Job: the driven end of a reducer's carrier, bolted to the next link of a robot arm. Stations run from its output face; angles from the line through both cranks.

- Link: bore 105 H7; M10 bolts at radius 32.5 mm (90°, 270°) and 36 mm (35° to either side); 5 mm dowel at radius 21 mm, 270°
- Seal lip on 105 mm
- Main bearing: bore 90 mm, inner ring from 14 to 25.5 mm
- Two cranks at radius 27.5 mm: bearing cups 28 × 8 mm from 14.5 mm, pushed toward the output; gears 39 mm across from 4.5 to 10.5 mm
- Central pinion, 22.05 mm across, from 4 to 12 mm, inserted from behind
- A second flange at 46.5 mm returns half of 833 N m. Between them two discs orbit by 0.9 mm; they may be pierced, but any opening must stay 4 mm clear of their 24.5 mm centre hole, two 26 mm crank bores and rim at radius 49 mm
- 1,500 a year

The link to the second flange decides the shape. Two posts, cast in one piece with the plate, fill the sectors between the cranks: radius 18 to 42 mm, 84° wide, 21 mm tall. At about 30 mm radius each carries 416 / 0.06 = 6.9 kN on some 1,000 mm², so ductile iron is ample. Their tops take four M8 threads and two 8 mm dowels.

Two 45 mm pockets, 11 mm deep, clear the gears by 3 mm round and 0.5 mm behind, and leave 2.5 mm of wall inside the boss. A 23 mm centre bore lets the pinion through. Circlip grooves in front of the cup seats take the bearings' push.

The casting is turned and milled, then screwed to its partner flange. The two are reamed, pinned, line bored and ground together, because each crank runs in both. They stay a pair for life.

The part in CadQuery (millimetres):

```python
"""Output flange."""

import math
import cadquery as cq

CRANK_R = 27.5
TAP_DRILL = {4: 3.3, 5: 4.2, 6: 5, 8: 6.8, 10: 8.5}
DRILL_POINT = 140
BREAK = 0.3  # chamfer on the mouth of a hole
LEAD_IN = 0.5  # chamfer on a seat
MAIN_BORE = 90
MAIN_W = 12
MAIN_INNER_W = 11.5
MAIN_SEAT_D = MAIN_BORE + 0.02  # m5 on both flanges
TAPER_OD = 28
TAPER_W = 10
CUP_SEAT_D = TAPER_OD - 0.02  # N7
CUP_CLIP = (29.4, 1.2, 4.8, 2.9, 2, 5.4)  # DIN 472 28 x 1.2
CLIP_PLAY = 0.1  # a groove is so much wider than its clip
WASHER_T = 1.5
CASE_AT = 5.5
RING_Z, RING_W = 20.5, 20
RING_AT = CASE_AT + RING_Z
RING_END = RING_AT + RING_W
BOSS_D, BOSS_L, FACE_EDGE = 105, RING_AT - MAIN_W, 0.6  # pilot 105 h7 for the driven arm
PLATE_L = BOSS_L + MAIN_INNER_W
POCKET_D, RECESS_D, POCKET_DEPTH = 45, 28, 11
CENTRE_BORE = 23
OUTPUT_BOLT, OUTPUT_THREAD_L, OUTPUT_DRILL_L = 10, 15, 19.5  # depths
OUTPUT_MID_R, OUTPUT_SIDE_R, OUTPUT_SPREAD = 32.5, 36, 35
LOCATOR_D, LOCATOR_R, LOCATOR_L = 5, 21, 8  # 5 H7 for the arm's dowel
POST_R0, POST_R1, POST_SPREAD, POST_CORNER = 18, 42, 42, 5
POST_TOP = RING_END + MAIN_W - MAIN_INNER_W
POST_SCREW = 8
POST_SCREW_R = 32
POST_SCREW_SPREAD = 24
POST_THREAD_L, POST_DRILL_L = 14, 17.5
DOWEL_D = 8
DOWEL_R = 34
DOWEL_DEPTH = 12
DOWEL_TIGHT = DOWEL_D - 0.01
REAMER_ROOM = 2  # a blind hole is drilled so much deeper than it is reamed
FRONT_CUP_AT = RING_AT - WASHER_T - TAPER_W
OUTPUT_OUTSIDE = [
    (BOSS_D - 2 * FACE_EDGE, 0),
    (BOSS_D, FACE_EDGE),
    (BOSS_D, BOSS_L - BREAK),
    (BOSS_D - 2 * BREAK, BOSS_L),
    (MAIN_SEAT_D, BOSS_L),
    (MAIN_SEAT_D, PLATE_L - LEAD_IN),
    (MAIN_SEAT_D - 2 * LEAD_IN, PLATE_L),
]


def polar(radius, angle):
    return radius * math.cos(math.radians(angle)), radius * math.sin(math.radians(angle))


CRANKS = [(CRANK_R, 0), (-CRANK_R, 0)]
OUTPUT_HOLES = [polar(OUTPUT_SIDE_R if k else OUTPUT_MID_R, side + k * OUTPUT_SPREAD) for side in (90, 270) for k in (-1, 0, 1)]
LOCATOR = (0, -LOCATOR_R)
POST_SCREWS = [polar(POST_SCREW_R, side + k * POST_SCREW_SPREAD) for side in (90, 270) for k in (-1, 1)]
DOWELS = [(0, DOWEL_R), (0, -DOWEL_R)]


def turned(points):
    """A turned piece, from the (diameter, z) points of its closed profile."""
    return cq.Workplane("XZ").polyline([(d / 2, z) for d, z in points]).close().revolve(360, (0, 0, 0), (0, 1, 0))


def point_length(d):
    return d / 2 / math.tan(math.radians(DRILL_POINT / 2))


def blind_hole(d, depth, drill_d, drill_depth, mouth=BREAK):
    """The room of a tapped or reamed hole, from z = 0 down, with its drill's point."""
    return turned([(0, 0), (d + 2 * mouth, 0), (d, -mouth), (d, -depth), (drill_d, -depth), (drill_d, -drill_depth),
                   (0, -drill_depth - point_length(drill_d))])


def crank_seat(length, groove_z, top):
    """The room of a taper bearing's seat, with the groove for its circlip."""
    groove_end = groove_z + CUP_CLIP[1] + CLIP_PLAY
    return turned([(0, 0), (CUP_SEAT_D, 0), (CUP_SEAT_D, groove_z), (CUP_CLIP[0], groove_z), (CUP_CLIP[0], groove_end),
                   (CUP_SEAT_D, groove_end), (CUP_SEAT_D, length - top), (CUP_SEAT_D + 2 * top, length), (0, length)])


def placed(room, points):
    """Copies of a hole's room at the points."""
    return cq.Workplane("XY").pushPoints(points).eachpoint(lambda loc: room.val().moved(loc))


def from_below(room):
    return room.rotate((0, 0, 0), (1, 0, 0), 180)


# one of the carrier's two posts
post = (
    cq.Workplane("XY", origin=(0, 0, PLATE_L))
    .moveTo(*polar(POST_R0, 90 - POST_SPREAD))
    .lineTo(*polar(POST_R1, 90 - POST_SPREAD))
    .threePointArc((0, POST_R1), polar(POST_R1, 90 + POST_SPREAD))
    .lineTo(*polar(POST_R0, 90 + POST_SPREAD))
    .threePointArc((0, POST_R0), polar(POST_R0, 90 - POST_SPREAD))
    .close()
    .extrude(POST_TOP - PLATE_L)
    .edges("|Z")
    .fillet(POST_CORNER)
    .faces(">Z")
    .edges()
    .chamfer(LEAD_IN)
)

# two gear pockets, joined by the centre recess
recess = (
    cq.Workplane("XY")
    .circle(RECESS_D / 2)
    .extrude(POCKET_DEPTH)
    .union(cq.Workplane("XY").pushPoints(CRANKS).circle(POCKET_D / 2).extrude(POCKET_DEPTH))
)

flange = (
    turned([(0, 0), *OUTPUT_OUTSIDE, (0, PLATE_L)])
    .union(post)
    .union(post.mirror("XZ"))
    .cut(recess)
    .faces("<Z")
    .edges()
    .filter(lambda e: e.radius() < POCKET_D)  # the recess, not the rim
    .chamfer(FACE_EDGE)
)

centre_bore = cq.Workplane("XY", origin=(0, 0, POCKET_DEPTH)).circle(CENTRE_BORE / 2).extrude(PLATE_L - POCKET_DEPTH)
seat = crank_seat(PLATE_L - POCKET_DEPTH, FRONT_CUP_AT - POCKET_DEPTH - CUP_CLIP[1] - CLIP_PLAY, LEAD_IN)
output_hole = blind_hole(OUTPUT_BOLT, OUTPUT_THREAD_L, TAP_DRILL[OUTPUT_BOLT], OUTPUT_DRILL_L)
locator_hole = blind_hole(LOCATOR_D, LOCATOR_L, LOCATOR_D - 0.2, LOCATOR_L + REAMER_ROOM)
screw_hole = blind_hole(POST_SCREW, POST_THREAD_L, TAP_DRILL[POST_SCREW], POST_DRILL_L)
dowel_hole = blind_hole(DOWEL_TIGHT, DOWEL_DEPTH, DOWEL_D - 0.2, DOWEL_DEPTH + REAMER_ROOM)

result = (
    flange.cut(centre_bore)
    .cut(placed(seat.translate((0, 0, POCKET_DEPTH)), CRANKS))
    .cut(placed(from_below(output_hole), OUTPUT_HOLES))
    .cut(placed(from_below(locator_hole), [LOCATOR]))
    .cut(placed(screw_hole.translate((0, 0, POST_TOP)), POST_SCREWS))
    .cut(placed(dowel_hole.translate((0, 0, POST_TOP)), DOWELS))
)
```
